Half of a motorised cat ball's hard case, 200,000 a year. Datum: ball centre; this half is z < 0.

- Rubber skin outside: radius 21, flat pole at z −16.3; grooves 1.4 × 0.5 mm at 135°, 225° and 315°, to z −13.
- The skin's port flap: a bung fills the charging port's recess, and its bead hooks under the shell at x 1.07 to 1.67, y 18.3 to 19.5, 7.6 mm along z.
- The other half's tongue: radius 19.9, 1.5 mm past z 0.
- Inner frame: 3.6 mm posts to z −13.6 at (2.2, −9.3) and (−2.2, 9.3), for 1.7 × 6 screws, heads 3.2 × 1.4.
- Cell: x −6.85 to −13.05, y −12.25 to 10.25, z ±10.25.
- Board: x 6.85 to 7.65, z to −12.5, back edge y −11.
- USB mouth: (5.27, 18.2, 0), facing +y; plug grip 12.35 along z, 6.5 along x.
- Speaker on the axis: 13 mm, rim 1.5 mm.
- Light rod: 2.6 mm, flat 1.0 mm from its axis toward +x, at x 9.8.
- Pole bush: 4 mm bore, z −16.6 to −19.0, kept by a 1.7 × 4 washer screw; 60 N across, 50 N outward.

ABS takes knocks and self-tapping screws, and injection moulding puts every seat into one piece. The wall is 1.2 mm. Parting at the rim lets all holes lie along the pull, so no side core is needed. The charging port is shared with the other half, and its recess leans 3° so that the mould's halves can shut on each other.

The pole carries a 3.8 mm journal to z −19.3 with a 1.35 mm pilot. A 60 N pull acts about 1.65 mm from its root: 100 N mm on 5.3 mm³ is 19 MPa. The 50 N outward adds 5 MPa, against about 40 for ABS.

The screw wells are 1.5 mm deep and sink the heads below the pole face. Inside, each boss locates a post.

The speaker sits in a 13.2 mm seat with six 1.2 mm sound holes. A flat in the light rod's hole sets its angle. Two ribs clear the cell and hold the board in 1 mm slots, and a stop behind the board takes the USB plug's push. Three keys stop the skin from creeping.

The part in build123d (millimetres):

```python
"""Idle shell."""

import math
from build123d import *

BALL_R = 22.5
DRAFT = 1
DEEP_DRAFT = 0.6
SHUT_OFF = 3  # lean of a window's edge, where a mould's halves shut on each other
LEAD_IN = 0.3
PLAY = 0.2
SKIN_T = 1.5
KEY_TURNS, KEY_W, KEY_H, KEY_Z = (135, 225, 315), 1.4, 0.5, 13  # keys on the shells, for the skin's grooves; they fit at one turn only, but also with the skin end for end, where its flap's bung finds no recess
LIP_Z = 17.8
BEAD, BEAD_W, BEAD_H = 0.6, 8, 1.3  # on the flap's bung, which it holds shut
WALL = 1.2
SHELL_R = BALL_R - SKIN_T
ROOM_R = SHELL_R - WALL
POLE_Z = LIP_Z - SKIN_T
ROOM_Z = POLE_Z - WALL
CORNER_R, ROOT_R = WALL / 2, WALL / 4  # inside the pole's edge (one wall more outside), and at the roots of bosses
TONGUE_R, TONGUE_T, TONGUE_H, TONGUE_ROOT, LAP_PLAY = 19.9, 0.9, 1.5, 6.5, 0.1  # lap joint at the equator
SCREW_X, SCREW_Y = 2.2, 9.3
SCREW_HOLE_D, SCREW_WELL_D, SCREW_SEAT_Z = 1.9, 3.6, 14.8
BOSS_D, BOSS_Z = 5.6, 12.5
PIVOT_Z = 19.3
JOURNAL_D = 3.8
PLATE_WALL = 1.2
FRAME_Y, FRAME_T, FRAME_FOOT_Z, POCKET_X, POCKET_Z = 5.5, 1.3, 2, 13.7, 10.8  # ribs round cell and board, with a tenth of the cell's thickness for swelling
SLOT_W, SLOT_CHEEK, SLOT_PLAY = 1, 1.1, 0.25
STOP_T, STOP_L, STOP_Z, STOP_PLAY = 1.5, 6, 9.3, 0.15  # takes the USB plug's push off the board
SOUND_HOLES, SOUND_HOLE_D, SOUND_HOLE_R = 6, 1.2, 4.7
MOTOR_W = 12
MOTOR_H = 10
MOTOR_Z = 13.6
SLEEVE_X = 6.4
POST_D = 3.6
PILOT_D = 1.35
PAD_T = 0.5
PAD_X = SLEEVE_X - 0.05
SPEAKER_D = 13
SPEAKER_LEDGE = 0.4
LIGHT_X = 9.8
LIGHT_D = 2.8
LIGHT_FLAT = 1.1
SEAT_Z = 13.6
BOARD_T, BOARD_X = 0.8, PAD_X + PAD_T
BOARD_BACK = -11
BOARD_HALF = 12.5
USB_H = 3.16
PORT_X, PORT_Y, PORT_WALL = BOARD_X - USB_H / 2, 18.2, 1
PORT_CUT, PORT_RECESS, PORT_CORNER = (3.6, 9.4), (7.2, 12.6), 1.5  # the recess, 6.7 wide at its corners, takes a Type-C plug's 12.35 x 6.5 grip
FROM_TOP = (Align.CENTER, Align.CENTER, Align.MAX)
PORT_PLANE = Plane((PORT_X, PORT_Y, 0), x_dir=(1, 0, 0), z_dir=(0, 1, 0))
PORT_EDGE_X = PORT_X - PORT_RECESS[0] / 2


def leg(hypotenuse, other):
    return math.sqrt(hypotenuse**2 - other**2)


def lean(height, draft=DRAFT):
    return height * math.tan(math.radians(draft))


def screw_places(side):
    """The two screws of the driven (1) or the idle (-1) pole."""
    return [(SCREW_X, side * SCREW_Y), (-SCREW_X, -side * SCREW_Y)]


def level(z, side, x=0, y=0):
    """A plane square to the axle at z on that side, which looks toward the equator."""
    return Plane((x, y, side * z), x_dir=(1, 0, 0), z_dir=(0, 0, -side))


def dome(radius, top, side, corner=0):
    """Half a ball with its pole cut flat, and that edge rounded."""
    with BuildPart() as half:
        with BuildSketch(Plane.XZ) as section:
            Circle(radius)
            with Locations((radius / 2, side * top / 2)):
                Rectangle(radius, top, mode=Mode.INTERSECT)
            if corner:
                fillet(section.vertices().sort_by_distance((leg(radius, top), side * top, 0))[0], corner)
        revolve(axis=Axis.Z)
    return half.part


def port_recess(grow=0):
    """The outline of the charging port's recess, so much larger all round. Its sides lean from the seam to each end."""
    wide, long = (size / 2 + grow for size in PORT_RECESS)
    end = wide - lean(long, SHUT_OFF)
    with BuildSketch() as recess:
        Polygon((wide, 0), (end, long), (-end, long), (-wide, 0), (-end, -long), (end, -long))
        fillet(recess.vertices().filter_by(lambda v: abs(v.Y) > long / 2), PORT_CORNER + grow)
    return recess.sketch


def skin_keys(side):
    """The keys on that side of the equator, or their grooves in the skin."""
    with BuildPart() as keys:
        with BuildSketch(*[Plane.XY.rotated((0, 0, turn)) for turn in KEY_TURNS]):
            with Locations((KEY_Z, 0)):
                Rectangle(BALL_R, KEY_W, align=(Align.MIN, Align.CENTER))
        extrude(amount=side * KEY_Z, taper=DEEP_DRAFT)
        Sphere(SHELL_R + KEY_H, mode=Mode.INTERSECT)
        Sphere(SHELL_R - WALL / 2, mode=Mode.SUBTRACT)
    return keys.part


def shell_blank(side):
    """What both shells have: the dome with its keys, two screw bosses, half of the charging port, two ribs with the cell's pocket and the board's slots, and its stop."""
    root_z, slot_x, groove_x = ROOM_Z + WALL / 2, BOARD_X + BOARD_T / 2, PORT_EDGE_X - BEAD - 0.1
    port_from = groove_x - PORT_WALL
    with BuildPart() as frames:
        with BuildSketch(level(root_z, side)):
            with Locations((0, FRAME_Y), (0, -FRAME_Y)):
                Rectangle(2 * SHELL_R, FRAME_T)
        extrude(amount=root_z - FRAME_FOOT_Z, taper=DEEP_DRAFT)
        with BuildSketch(Plane.XZ):
            pocket = [(POCKET_X, POCKET_Z), (POCKET_X + lean(POCKET_Z), FRAME_FOOT_Z + 1), (POCKET_X + 2, FRAME_FOOT_Z - 1)]
            slot = [(SLOT_W / 2, BOARD_HALF + SLOT_PLAY), (SLOT_W / 2, POCKET_Z + LEAD_IN), (SLOT_W / 2 + 2 * LEAD_IN, POCKET_Z - LEAD_IN)]
            for centre, flank in ((0, pocket), (slot_x, slot)):
                Polygon(*[(centre + x, side * z) for x, z in flank], *[(centre - x, side * z) for x, z in reversed(flank)])
            cheek = slot_x - SLOT_W / 2 - SLOT_CHEEK
            Polygon((cheek, side * FRAME_FOOT_Z), (cheek - lean(POLE_Z), side * POLE_Z), (lean(POLE_Z) - SLEEVE_X, side * POLE_Z), (-SLEEVE_X, side * FRAME_FOOT_Z))
        extrude(amount=FRAME_Y + FRAME_T, both=True, mode=Mode.SUBTRACT)
        with BuildSketch(level(root_z, side, slot_x, BOARD_BACK - STOP_PLAY - STOP_L / 2)):
            Rectangle(STOP_T, STOP_L)
        extrude(amount=root_z - STOP_Z, taper=DEEP_DRAFT)
        add(dome(SHELL_R - WALL / 2, POLE_Z, side), mode=Mode.INTERSECT)
    with BuildPart() as port_wall:
        with BuildSketch():
            with Locations((port_from, PORT_Y - PORT_WALL)):
                Rectangle(SHELL_R, SHELL_R, align=Align.MIN)
        extrude(amount=side * BOARD_HALF, taper=-DEEP_DRAFT)
        add(dome(SHELL_R - WALL / 2, POLE_Z, side), mode=Mode.INTERSECT)

    with BuildPart() as shell:
        add(dome(SHELL_R, POLE_Z, side, CORNER_R + WALL))
        add(dome(ROOM_R, ROOM_Z, side, CORNER_R), mode=Mode.SUBTRACT)
        # The screw bosses and the pad of the gearbox's seat, with rounded roots
        with BuildSketch(Plane.XY.offset(side * ROOM_Z)):
            with Locations(*screw_places(side)):
                Circle(BOSS_D / 2)
            if side > 0:
                RectangleRounded(MOTOR_H + 2 * PLATE_WALL, MOTOR_W + 2 * PLATE_WALL, PLATE_WALL + 0.5)
                for amount in (CORNER_R, -CORNER_R):  # blends the bosses into the pad
                    offset(amount=amount)
        extrude(amount=side * (BOSS_Z - ROOM_Z), taper=DRAFT)
        ceiling = shell.faces().filter_by(Plane.XY).sort_by(lambda face: abs(face.center().Z - side * ROOM_Z))[0]
        fillet([edge for root in ceiling.inner_wires() for edge in root.edges()], ROOT_R)
        if side > 0:
            # Tongue of the lap joint, which stops short of the port
            bore = TONGUE_R - TONGUE_T
            with BuildSketch(Plane.XZ):
                Polygon((bore, -TONGUE_H), (TONGUE_R - LEAD_IN, -TONGUE_H), (TONGUE_R, LEAD_IN - TONGUE_H), (TONGUE_R, 0), (SHELL_R - WALL / 2, 0),
                        (ROOM_R, TONGUE_ROOT), (bore - lean(TONGUE_H + TONGUE_ROOT), TONGUE_ROOT))
            revolve(axis=Axis.Z)
            with Locations((port_from - PLAY, PORT_Y - 3, 0)):
                Box(SHELL_R, SHELL_R, 2 * TONGUE_H, align=(Align.MIN, Align.MIN, Align.MAX), mode=Mode.SUBTRACT)
        else:
            Cylinder(TONGUE_R + LAP_PLAY, TONGUE_H + LAP_PLAY, align=FROM_TOP, mode=Mode.SUBTRACT)
        add([frames.part, port_wall.part, skin_keys(side)])
        with BuildSketch(PORT_PLANE):
            add(port_recess())
        extrude(amount=4, mode=Mode.SUBTRACT)
        with BuildSketch(PORT_PLANE):
            RectangleRounded(*PORT_CUT, PORT_CORNER)
        extrude(amount=-2 * PORT_WALL, mode=Mode.SUBTRACT)
        with Locations((groove_x, PORT_Y, 0)):
            Box(PORT_X - groove_x, BEAD_H, BEAD_W, align=(Align.MIN, Align.MIN, Align.CENTER), mode=Mode.SUBTRACT)  # for the flap's bead
        # Each boss sinks a screw head on the outside and pilots a carrier post on the inside.
        for x, y in screw_places(side):
            with Locations(level(POLE_Z, side, x, y).reverse()):
                CounterBoreHole(SCREW_HOLE_D / 2, SCREW_WELL_D / 2, POLE_Z - SCREW_SEAT_Z, POLE_Z - BOSS_Z)
            with Locations(level(BOSS_Z, side, x, y)):
                CounterSinkHole(POST_D / 2 + 0.1, POST_D / 2 + LEAD_IN, MOTOR_Z - BOSS_Z, 90)
    return shell.part


def light_rod(play):
    """The light rod's section or its hole, with a flat that sets the rod's angle."""
    with BuildSketch() as rod:
        Circle((LIGHT_D - play) / 2)
        with Locations((LIGHT_FLAT - play / 2, 0)):
            Rectangle(LIGHT_D, LIGHT_D, align=(Align.MIN, Align.CENTER), mode=Mode.SUBTRACT)
    return rod.sketch


seat_r = (SPEAKER_D + PLAY) / 2
with BuildPart() as shell:
    add(shell_blank(-1))
    # Journal, speaker seat, sound holes and the light guide's boss
    with BuildSketch(Plane.XZ):
        journal = JOURNAL_D / 2
        Polygon((0, -POLE_Z), (0, -PIVOT_Z), (journal - LEAD_IN, -PIVOT_Z), (journal, LEAD_IN - PIVOT_Z), (journal, -POLE_Z - LEAD_IN), (journal + LEAD_IN, -POLE_Z))
    revolve(axis=Axis.Z)
    with BuildSketch(level(ROOM_Z, -1)):
        Circle(seat_r + 1)
        with Locations((LIGHT_X - 0.5, 0)):
            SlotCenterToCenter(1, LIGHT_D + 2)
    extrude(amount=ROOM_Z - SEAT_Z)
    with Locations(level(SEAT_Z, -1)):
        CounterBoreHole(seat_r - 0.9, seat_r, ROOM_Z - SPEAKER_LEDGE - SEAT_Z, ROOM_Z - SEAT_Z)
        with PolarLocations(SOUND_HOLE_R, SOUND_HOLES):
            Hole(SOUND_HOLE_D / 2, POLE_Z - SEAT_Z + 0.1)
    extrude(level(SEAT_Z, -1, LIGHT_X) * light_rod(0), amount=SEAT_Z - POLE_Z, mode=Mode.SUBTRACT)
    with Locations(level(PIVOT_Z, -1).reverse()):
        CounterSinkHole(PILOT_D / 2, PILOT_D / 2 + 0.2, PIVOT_Z - ROOM_Z, 90)

result = shell.part
```
